Two links of a robot arm turn against each other across a 1 mm seam. Keep dust and splashes out of it (IP54), with little drag: the joint senses contact with people through its motor current.

One link has a step for the seal in its end face, from Ø86.4 to Ø89 and 2 mm deep. A drive with a Ø86 flange fills the space inside the step, and must come out for service past the seal. The other link has a smooth machined face, square to the axis, from Ø87.2 out to Ø92. With all tolerances the seam can be 0.25 mm wider or narrower.

The joint turns at up to 180°/s, either way, and may reverse at any time. Some grease is allowed. Each arm has two such seams, so we need 800 seals a year.

A soft lip that bends suits a seam whose width varies, since its push stays small even where the seam is narrowest. The seal is compression moulded in NBR of 60 Shore A, which stands the grease.

Its heel, 2 mm deep and 1.27 mm wide, is bonded in the step with 0.03 mm for the adhesive. The bore is Ø86.4, level with the step's inner edge, so the Ø86 flange passes with 0.2 mm all round.

The lip is 0.85 mm thick and slants outward at 45°, so splashes from outside meet its back. Free, it reaches 1.45 mm out of the end face. Across the 1 mm seam it is bent back 0.45 mm, and at the limits by 0.2 to 0.7 mm, so it always touches. Its outer edge is at Ø90.5 when free, inside the Ø92 face. The greased lip should drag with about 0.2 Nm across the 1 mm seam. Its push grows with the bend, so at the limits the drag is about 0.1 to 0.3 Nm. These figures are an estimate still to be tested.

The part in build123d (millimetres):

```python
"""Seam seal 20. The seal between two links, 60 Shore A, drawn free. Its greased lip points outward and runs on the next link's milled face, with about 0.2 N m of drag."""

import math
from dataclasses import dataclass
from build123d import *

SEAM = 1  # gap between two links, and under each cover
RECESS_PLAY, SEAL_SEAT, SEAL_DEPTH = 0.2, 1.5, 2  # round a drive's flange: its recess, and the step that the seam's lip seal is bonded in
LIP_T, LIP_PRESS = 0.85, 0.45  # the lip slants at 45 degrees, and is bent back by the next link
BOND = 0.06
REGISTER_FIT = 0.02
CASE_FLANGE = 4
GLAND_H = 1.2
STATOR_SEAT = 11
END_TURN = 3.5
SHIELD_T = 7
BRAKE_H = 13
READER_H = 5
REAR_W = 4
PILLAR_H = 23
BOARD_T = 1.6
HEAD = {2.5: 4.5, 3: 5.5, 4: 7, 5: 8.5}


@dataclass(frozen=True)
class Size:
    """One of the three sizes of drive, named after its strain wave gear."""

    name: int
    ratio: int
    ring: int  # outside diameter of the circular spline
    teeth: float  # its width
    ring_circle: int
    ring_count: int
    bearing: int  # height of the output bearing
    cup: float  # length of the flexspline
    cup_d: float
    cup_circle: float  # of its eight screws
    cup_screw: int
    cup_grip: int  # their length
    count: int  # screws in the output face
    bolts: int  # screws into the housing
    stack: int
    rotor_d: int
    watts: int
    rated: int
    peak: int
    brake: float  # N m, which the gear bears at its output
    brake_watts: float
    grams: tuple  # circular spline, flexspline, wave generator, outer ring, inner ring, stator, rotor

    case_d = property(lambda g: g.ring + 4)
    bolt_circle = property(lambda g: g.ring + 10)
    flange_d = property(lambda g: g.ring + 16)
    seal_r = property(lambda g: g.flange_d / 2 + SEAL_SEAT)
    register_d = property(lambda g: g.ring - REGISTER_FIT)
    pilot_d = property(lambda g: g.ring - 4)
    out_circle = property(lambda g: g.ring - 14)
    stator_d = property(lambda g: g.ring - 6)
    pocket_d = property(lambda g: g.ring_circle - 5)
    shield_circle = property(lambda g: g.ring - 1)
    boss_d = property(lambda g: g.cup_circle + HEAD[g.cup_screw] + 1.5)
    bolts_at = property(lambda g: 180 / g.bolts)
    out_at = property(lambda g: 90 - 180 / g.count)
    shoulder = property(lambda g: g.bearing + CASE_FLANGE)
    ring_back = property(lambda g: g.bearing + g.cup)
    ring_front = property(lambda g: g.ring_back - g.teeth)
    register = property(lambda g: (g.teeth - GLAND_H) / 2)
    front_ball = property(lambda g: g.ring_back + 2)
    stator_z = property(lambda g: g.ring_back + STATOR_SEAT)
    case_end = property(lambda g: g.stator_z + g.stack + END_TURN + 1)
    brake_z = property(lambda g: g.case_end + SHIELD_T)
    brake_back = property(lambda g: g.brake_z + BRAKE_H)
    tube_end = property(lambda g: g.brake_back + READER_H + REAR_W)
    board_z = property(lambda g: g.brake_z + PILLAR_H)
    board_top = property(lambda g: g.board_z + BOARD_T)


LARGE = Size(20, 120, 70, 7.5, 62, 16, 16, 29, 51, 24, 5, 10, 8, 12, 16, 41, 240, 60, 82, 0.8, 5, (100, 36, 100, 135, 400, 260, 125))


def polar(r, degrees):
    return r * math.cos(math.radians(degrees)), r * math.sin(math.radians(degrees))


def half_section(points):
    """A sketch to revolve about Z, from (r, z) corners; a third number rounds that corner."""
    with BuildSketch(Plane.XZ) as section:
        Polygon(*[p[:2] for p in points], align=None)
        for p in points:
            if len(p) > 2:
                fillet(section.vertices().sort_by_distance((p[0], p[1], 0))[0], p[2])
    return section.sketch


def seam_seal_section(g):
    """From the housing's end face: the side that looks at the drive, down to the lip's edge; then the lip's back and the heel."""
    bore, heel, reach, (out, up) = g.flange_d / 2 + RECESS_PLAY, g.seal_r - BOND / 2, SEAM + LIP_PRESS, polar(LIP_T, 45)
    inside = [(bore, SEAL_DEPTH), (bore, 0), (bore + reach, -reach)]
    return inside, [(bore + reach + out, up - reach), (heel, 0), (heel, SEAL_DEPTH - 0.3), (heel - 0.3, SEAL_DEPTH)]


g = LARGE

with BuildPart() as seal:
    revolve(half_section(sum(seam_seal_section(g), [])), Axis.Z)

result = seal.part
```
